The case body of a diode module, 100,000 a year. Datum: heat sink face, midway between two mounting screws 80 mm apart.

- **Baseplate:** 91.6 x 22.8 x 3 mm, on the sink, glued in.
- **Bushes:** one per screw, from 3.0 to 6.1 mm up, 8.4 mm across, with a hexagonal collar 10.4 mm across flats from 4.1 to 4.9 mm. They are clamped and hold this part down against 113 N each. Screw heads are 12 mm wide, driven from above.
- **Circuit:** x = −31.5 to 21.9 mm, 19 mm wide. Gel covers it to 14.5 mm and must not reach past x = 25 mm. Hard resin fills the rest to 22.3 mm.
- **Lid:** meets this part at 23 mm, 67 x 24.2 mm outside, with a lip 65 x 22 mm reaching 1.5 mm down.

Neighbouring modules leave 105 x 28 mm. The circuit is live at 1,000 V and reaches 130 °C.

PBT-GF30 V0 insulates, stands the heat and resists flame, and at this volume it is injection moulded.

The bushes go into the mould first. The floor runs from 3.2 to 5.8 mm, so 0.9 mm of plastic lies under each collar: 36 x 0.9 = 32 mm² in shear, or 3.5 MPa at 113 N. The floor stays below the bush's top, so the screw never presses on plastic, and 0.2 mm above the plate, which sets the glue line.

The screws stand in wells 12.2 mm wide, open to the ends. The four cheeks beside them are cored from below to keep walls near 2 mm.

Inside, a room of 64.6 x 20 mm is divided by a dam, 1.4 mm thick at its top. It stands at x = 23.4 mm and rises to 15.5 mm, 1 mm above the gel. A rebate takes the lid's lip with 0.2 mm all round for resin. Sides are drafted 1°, ends 2°, inner walls 0.5°.

The model, in CadQuery:

```python
"""Housing."""

from math import radians, tan
import cadquery as cq

mount_pitch = 80
mounts = [(-mount_pitch / 2, 0), (mount_pitch / 2, 0)]
base_l = 91.6
base_w = 22.8
base_r = 1.5
base_t = 3
length, width, edge_r = 94, 25, 0.3
rim_z, floor_z, cheek_z, shoulder_z, seam_z = 0.5, 5.8, 16.5, 21.7, 23
shoulder_l, tower_l, well_w = 81, 67, 12.2
side_draft, end_draft, fine_draft = 1, 2, 0.5
scar_y, scar_z, scar_size, scar_h = 9.5, 3.8, (1.8, 1.2), 0.1  # scars of the two gates
parting_z = 3.5  # the mould's parting steps up to the gates
wall, inner_r, room_l, room_w, play = 1.8, 0.8, 64.6, 20, 0.1
lip_h, rebate_l, rebate_w, glue_gap = 1.5, 65.4, 22.4, 0.2  # bonded joints of lid, housing and baseplate
dam_x, dam_t, dam_z = 23.4, 1.4, 15.5  # cross wall that ends the gel behind the anode strap
seat_z, rebate_z = base_t + glue_gap, seam_z - lip_h - glue_gap
bush_d, bush_proud = 8.4, 0.3
collar_af, collar_t = 10.4, 0.8
bush_h = floor_z + bush_proud - base_t
collar_z = (seat_z + floor_z - collar_t) / 2 - base_t
epoxy_z = 22.3


def level(z):
    return cq.Workplane("XY", origin=(0, 0, z))


def lean(height, draft):
    return height * tan(radians(draft))


def width_at(z):
    """Outside width of the drafted case."""
    return width - 2 * lean(z - rim_z, side_draft)


def rounded_rect(l, w, r):
    return cq.Sketch().rect(l, w).vertices().fillet(r)


def lower_rooms():
    """The inside of the housing up to the top of the dam: the gel's chamber, and the end bay behind the dam."""
    spread = lean(dam_z - base_t, fine_draft)  # the rooms widen towards the baseplate
    plan = (
        cq.Sketch()
        .rect(room_l + 2 * spread, room_w + 2 * spread)
        .push([(dam_x, 0)])
        .rect(dam_t - 2 * spread, width, mode="s")
        .reset()
        .vertices()
        .fillet(inner_r + spread)
    )
    return level(base_t).placeSketch(plan).extrude(dam_z - base_t, taper=fine_draft)


def upper_room():
    """The inside of the housing from the top of the dam to the level of the epoxy."""
    plan = rounded_rect(room_l, room_w, inner_r)
    return level(dam_z).placeSketch(plan).extrude(epoxy_z - dam_z, taper=-fine_draft)


def housing_outside():
    """The housing before it is cored from below: tower, sloped cheeks, screw wells and upper room."""
    side = [(length / 2, rim_z), (length / 2, parting_z), (length / 2 - lean(cheek_z - parting_z, end_draft), cheek_z),
            (shoulder_l / 2, shoulder_z), (tower_l / 2, shoulder_z), (tower_l / 2, seam_z)]
    profile = (
        cq.Workplane("XZ")
        .polyline(side + [(-x, z) for x, z in reversed(side)])
        .close()
        .extrude(width, both=True)
    )
    body = (
        level(rim_z)
        .rect(2 * length, width)
        .extrude(seam_z - rim_z, taper=side_draft)
        .intersect(profile)
    )
    body = (
        body.edges()
        .filter(lambda e: abs(e.Center().x) > tower_l / 2 + play)
        .filter(lambda e: e.BoundingBox().zlen > play or e.Center().z > floor_z)
        .fillet(edge_r)
    )
    wells = (  # screw wells, open to the ends
        level(floor_z)
        .pushPoints([(-length / 2, 0), (length / 2, 0)])
        .slot2D(length - mount_pitch + well_w, well_w)
        .extrude(shoulder_z - floor_z, taper=-side_draft)
    )
    rebate = (  # rebate all round for the lid's lip
        level(rebate_z)
        .placeSketch(rounded_rect(rebate_l, rebate_w, edge_r))
        .extrude(seam_z - rebate_z, taper=-fine_draft)
    )
    scars = (  # two oval gate scars on the end face
        cq.Workplane("YZ", origin=(length / 2 + scar_h, 0, 0))
        .pushPoints([(-scar_y, scar_z), (scar_y, scar_z)])
        .slot2D(*scar_size, 90)
        .extrude(-wall)
    )
    return body.cut(wells).cut(upper_room()).cut(rebate).union(scars)


def housing_shell():
    """The cored housing, still without the room that its two bushes take."""
    x0, x1 = room_l / 2 + wall, length / 2 - wall - edge_r
    y0, y1 = well_w / 2 + wall, width_at(base_t) / 2 - wall
    cores = (  # the four cheeks are cored from below
        level(base_t)
        .polyline([(x0, y0 - wall), (x0 + 2 * wall, y0), (x1, y0), (x1, y1), (x0, y1)])
        .close()
        .extrude(shoulder_z - wall - base_t, taper=fine_draft)
    )
    cores = cores.edges(">Z").edges(">X").chamfer(x1 - shoulder_l / 2)
    cores = cores.edges().filter(lambda e: e.Center().z > base_t + play).fillet(inner_r)
    cores = cores.mirror("XZ", union=True).mirror("YZ", union=True)
    recess = (  # recess for the baseplate, with room for glue round it and on it
        level(rim_z)
        .placeSketch(rounded_rect(base_l + 2 * glue_gap, base_w + 2 * glue_gap, base_r))
        .extrude(seat_z - rim_z, taper=fine_draft)
    )
    return housing_outside().cut(lower_rooms()).cut(cores).cut(recess)


def make_bush():
    """The mounting screw clamps it on the baseplate; its collar, buried in the well's floor, holds the housing down."""
    collar = level(collar_z).polygon(6, collar_af, circumscribed=True).extrude(collar_t)
    return cq.Workplane("XY").circle(bush_d / 2).extrude(bush_h).union(collar)


housing = housing_shell()
for x, y in mounts:
    housing = housing.cut(make_bush().translate((x, y, base_t)))

result = housing
```
